The part sits in the rear of a brass pump head, around a 20 mm ceramic plunger. It backs the high-pressure seal, houses the low-pressure one and returns the leakage between them.

All depths are from the head's rear face, and the part may not stand proud of it.
- Head bore: M32 × 1.5 to 11 mm, 30.5 mm to 13.5, 29 mm to 24.5, then 26 mm to 34.7.
- The high-pressure seal and its backup ring fill 7.5 mm at the bottom and want 0.5 to 1 mm of end room.
- The low-pressure seal, 26 mm outside, lies from 5 to 10.5 mm.
- A slot in the 29 mm bore, from 20 to 23 mm, leads to the inlet at up to 4 bar. An O-ring of 25.5 × 2 mm must keep that water from the thread.

At 155 bar the seal pushes out with 15.5 MPa × 217 mm² = 3.36 kN, 950 times a minute. Fitters remove it for every seal change. Make 18,000 a year.

Nearly every feature is round and several must run true to each other, so the part is turned from C360 brass bar. That alloy cuts freely and stands water.

It screws in until a shoulder meets the head's step at 24.5 mm. The nose goes on to 26.5 mm, which leaves the high-pressure seal 0.7 mm of end room. The plunger has 0.3 mm of clearance all round.

Leakage comes along the plunger, leaves through a 2.5 mm cross hole into a neck turned opposite the head's slot, and flows back to the inlet. The O-ring's groove lies behind that neck, on the way to the thread.

The thinnest ring on the way to the thread lies around the low-pressure seal, 28.9 mm outside and 26 mm inside. It carries 3360 / 125 mm² = 27 MPa. Two crossed slots, 4 mm wide and 2 mm deep, take a driver at the open end.

The model, in FreeCAD:

```python
"""Seal case."""

import FreeCAD as App
import Part
from FreeCAD import Vector

FINE = 1.5  # pitch of the thread
SEAL_BORE = [(32, 11), (32 - FINE, 13.5), (29, 24.5), (26, 34.7), (21.5, 63)]
CASE_L, CASE_THREAD_L, CASE_BORE, CASE_GROOVE, CASE_NECK = 26.5, 8.5, 20.6, (25.8, 15.5, 18.15), (25, 19.85, 22.5)
LOW_SEAL = (26, 5, 10.5)


def make_seal_case():
    """Along z from its slotted end."""
    thread, body, nose = SEAL_BORE[0][0] / 2, (SEAL_BORE[2][0] - 0.1) / 2, (SEAL_BORE[3][0] - 0.1) / 2
    (groove, g0, g1), (neck, n0, n1), seat, shoulder, hole = CASE_GROOVE, CASE_NECK, LOW_SEAL[2], SEAL_BORE[2][1], CASE_BORE / 2
    profile = [
        (LOW_SEAL[0] / 2 + 0.3, 0), (thread - 1, 0), (thread, 1), (thread, CASE_THREAD_L - 1),
        (body, CASE_THREAD_L), (body, g0), (groove / 2, g0), (groove / 2, g1),
        (body, g1), (body, n0), (neck / 2, n0), (neck / 2, n1), (body, n1),
        (body, shoulder), (nose, shoulder), (nose, CASE_L - 0.3), (nose - 0.3, CASE_L),
        (hole, CASE_L), (hole, seat), (LOW_SEAL[0] / 2, seat), (LOW_SEAL[0] / 2, 0.8),
    ]
    points = [Vector(r, 0, z) for r, z in profile]
    face = Part.Face(Part.makePolygon(points + points[:1]))
    part = face.revolve(Vector(0, 0, 0), Vector(0, 0, 1), 360)
    for turn in (0, 90):
        slot = Part.makeBox(2 * thread + 2, 4, 4, Vector(-thread - 1, -2, -2))
        slot.rotate(Vector(0, 0, 0), Vector(0, 0, 1), turn)
        part = part.cut(slot)
    cross_hole = Part.makeCylinder(1.25, 2 * thread, Vector(0, -thread, (n0 + n1) / 2), Vector(0, 1, 0))
    return part.cut(cross_hole)


result = make_seal_case()
Part.show(result)
```
